A chamber door slides on two shafts. One ear on each side joins the door to the sleeve that holds its linear bush. The datum is the shaft's axis: x points away from the door, y along the shaft, z up.

- Door face: at x -19, from z -26 up to z 18, where the door overhangs.
- In that face: two M4 threads, 9 mm deep, at y ±5, z -20, and a 4 mm pin at y 0, z 12 that stands out 5 mm.
- Sleeve: 27.98 mm across, held endwise between a 31 mm collar and a circlip, 20 mm apart.
- Load: 28 N of weight and a tipping moment of 1.5 N·m.
- Room outward: x 20.
- It works in clean-room air beside the seal, and is wiped with isopropanol.
- 40 a year, for both sides of 20 doors.

At 40 a year the ear is milled from aluminium bar, with the sleeve's seat bored to 28 mm. Its thickness is the 20 mm between collar and circlip, so the sleeve clamps nothing else.

The block reaches x 17.5, which leaves 3.5 mm of metal outside the bore. Its top stops 0.3 mm below the door's overhang, so it seats on the side face only.

The two M4 screws pass under the bore. Their heads seat at x -1, which leaves an 18 mm grip; an M4 x 25 then has 7 mm of thread in the door. About 2.2 mm of metal remains between each head's bore and the sleeve's.

A blind hole, 6 mm deep, takes the pin above. The pin fixes the ear's place on the door, but not its turn: the screws, 32 mm below, have 0.25 mm of play all round in their 4.5 mm holes, which lets the bore tilt by 0.45° along the shaft. So the screws are tightened with both bushes on shafts that are set square to the door's sealing face. The outer corners are cut off by 13 mm below and 8 mm above.

The model, in FreeCAD:

```python
"""Ear."""

import FreeCAD as App
import Part
from FreeCAD import Vector

CLEAR = {2: 2.4, 3: 3.4, 4: 4.5, 6: 6.6}
HEAD_BORE = {2: 4.2, 3: 6.5, 4: 7.5, 6: 11}
POINT = 0.3
NOTCH_X, NOTCH_Z = 90, 44
DOWEL, DOWEL_DEEP = 4, 7
SHAFT_X = 109
SHAFT_Z = 26
EAR_T, EAR_OUT, EAR_CHAMFERS, EAR_GAP = 20, 17.5, (13, 8), 0.3
EAR_SCREW_Z = 6
EAR_SCREW_Y = 5
EAR_GRIP = 18
EAR_DOWEL_Z = 38
SLEEVE_D = 28


def bore(d, depth, start, into):
    return Part.makeCylinder(d / 2, depth, start, into)


def pin_hole(d, depth, start, into):
    """A blind reamed hole that ends in the drill's point."""
    point = Part.makeCone(d / 2, 0, POINT * d, start + into * depth, into)
    return bore(d, depth, start, into).fuse(point)


def counterbored(m, head, depth, start, into):
    return bore(HEAD_BORE[m], head, start, into).fuse(bore(CLEAR[m], depth, start, into))


def ear_profile():
    inner, top, (low, high) = NOTCH_X - SHAFT_X, NOTCH_Z - SHAFT_Z - EAR_GAP, EAR_CHAMFERS
    return [(inner, -SHAFT_Z), (EAR_OUT - low, -SHAFT_Z), (EAR_OUT, low - SHAFT_Z), (EAR_OUT, top - high), (EAR_OUT - high, top), (inner, top)]


points = [Vector(x, -EAR_T / 2, z) for x, z in ear_profile()]
profile = Part.Face(Part.makePolygon(points + points[:1]))
ear = profile.extrude(Vector(0, EAR_T, 0))
ear = ear.cut(Part.makeCylinder(SLEEVE_D / 2, EAR_T, Vector(0, -EAR_T / 2, 0), Vector(0, 1, 0)))

width = SHAFT_X + EAR_OUT - NOTCH_X
for y in (-EAR_SCREW_Y, EAR_SCREW_Y):
    start = Vector(EAR_OUT, y, EAR_SCREW_Z - SHAFT_Z)
    ear = ear.cut(counterbored(4, width - EAR_GRIP, width, start, Vector(-1, 0, 0)))

start = Vector(NOTCH_X - SHAFT_X, 0, EAR_DOWEL_Z - SHAFT_Z)
ear = ear.cut(pin_hole(DOWEL, DOWEL_DEEP - 1, start, Vector(1, 0, 0)))

result = ear.removeSplitter()
Part.show(result)
```
